- Transmits torque from a shaft to the sprocket of a rubber track.
- Datum: the hub's inner end, which bears on a sleeve of 45 mm outside diameter. A fixed housing ends 3 mm further in.
- Shaft: 35 mm, with a DIN 6885 key 10 x 8 x 50. A washer of 46 mm clamps the hub's outer end, 58 mm from the datum; the shaft stops 2 mm short of that.
- Sprocket: 15 mm thick, mid-plane at 22 mm, put on from outside. It centres on a 52 mm bore and has four M8 screws on a 72 mm circle.
- The track's guide teeth pass at 48 mm radius, 11 to 19 mm each side of the mid-plane.
- Torque: 199 N m peak, both ways, at up to 120 r/min. Radial load: 3.5 kN.
- Mud and grit; sprockets are replaced as they wear.
- 800 a year.

The key sets the material. At 199 N m it pushes with 199 / 0.0175 = 11.4 kN on 40 x 3 mm of keyway side, or 95 MPa, reversing with every change of direction. C45 bears that well. The hub is turned from bar, then the keyway is broached through.

A flange at the inner end takes the sprocket. It is 14.5 mm thick, which puts the sprocket's mid-plane at 22 mm and gives the M8 screws tapped depth. Its diameter is 90 mm: the guide teeth pass at 48 mm radius, so 3 mm remains.

The spigot is 51.92 mm, so a worn sprocket slides off after four screws. It leaves at least 4.5 mm of steel round the keyway. The screws carry 199 / 0.036 = 5.5 kN by friction between the faces. Both ends are flat, so that the washer clamps the hub against the sleeve.

The model, in FreeCAD:

```python
"""Sprocket hub."""

import math
import FreeCAD as App
import Part
from FreeCAD import Vector

TRACK_Y = 382
SPROCKET_T = 15
SPROCKET_PCD, SPROCKET_PILOT, SPROCKET_FLANGE = 72, 52, 90
DRIVE_D = 35
KEYS = {DRIVE_D: (10, 8, 50, 5, 20.8)}  # DIN 6885: width, height, length, depth in the shaft, keyway's floor from the axis
SPROCKET_HUB_Y0, SPROCKET_HUB_Y1 = 360, 418
UP = Vector(0, 0, 1)


def polar(r, degrees):
    return r * math.cos(math.radians(degrees)), r * math.sin(math.radians(degrees))


def circle_of(diameter, count, start=0):
    return [polar(diameter / 2, start + 360 * k / count) for k in range(count)]


def contour(corners):
    """A turned profile of (r, z); a corner (r, z, c) is chamfered."""
    points = []
    for before, (r, z, *c), after in zip(corners[-1:] + corners, corners, corners[1:] + corners[:1]):
        for other in (before, after) if c else ():
            run = math.hypot(other[0] - r, other[1] - z)
            points.append((r + (other[0] - r) * c[0] / run, z + (other[1] - z) * c[0] / run))
        if not c:
            points.append((r, z))
    return points


def spin(corners):
    """Revolves a profile of (r, z) about z."""
    points = [Vector(r, 0, z) for r, z in contour(corners)]
    profile = Part.Face(Part.makePolygon(points + points[:1]))
    return profile.revolve(Vector(0, 0, 0), UP, 360)


def keyway(z0, z1, d):
    """A DIN 6885 keyway on the +x side of a hub's bore."""
    width, *_, floor = KEYS[d]
    return Part.makeBox(floor, width, z1 - z0, Vector(0, -width / 2, z0))


SPROCKET_SEAT, SPROCKET_HUB_L = TRACK_Y - SPROCKET_T / 2 - SPROCKET_HUB_Y0, SPROCKET_HUB_Y1 - SPROCKET_HUB_Y0
SPROCKET_HUB = [(DRIVE_D / 2, 0, 0.8), (SPROCKET_FLANGE / 2, 0, 1), (SPROCKET_FLANGE / 2, SPROCKET_SEAT, 0.5), (SPROCKET_PILOT / 2 - 0.04, SPROCKET_SEAT),
                (SPROCKET_PILOT / 2 - 0.04, SPROCKET_HUB_L, 1), (DRIVE_D / 2, SPROCKET_HUB_L, 0.8)]

hub = spin(SPROCKET_HUB)
hub = hub.cut(keyway(0, SPROCKET_HUB_L, DRIVE_D))
for x, y in circle_of(SPROCKET_PCD, 4, 45):
    hub = hub.cut(Part.makeCylinder(8 / 2, SPROCKET_SEAT, Vector(x, y, 0), UP))  # M8

result = hub
Part.show(result)
```
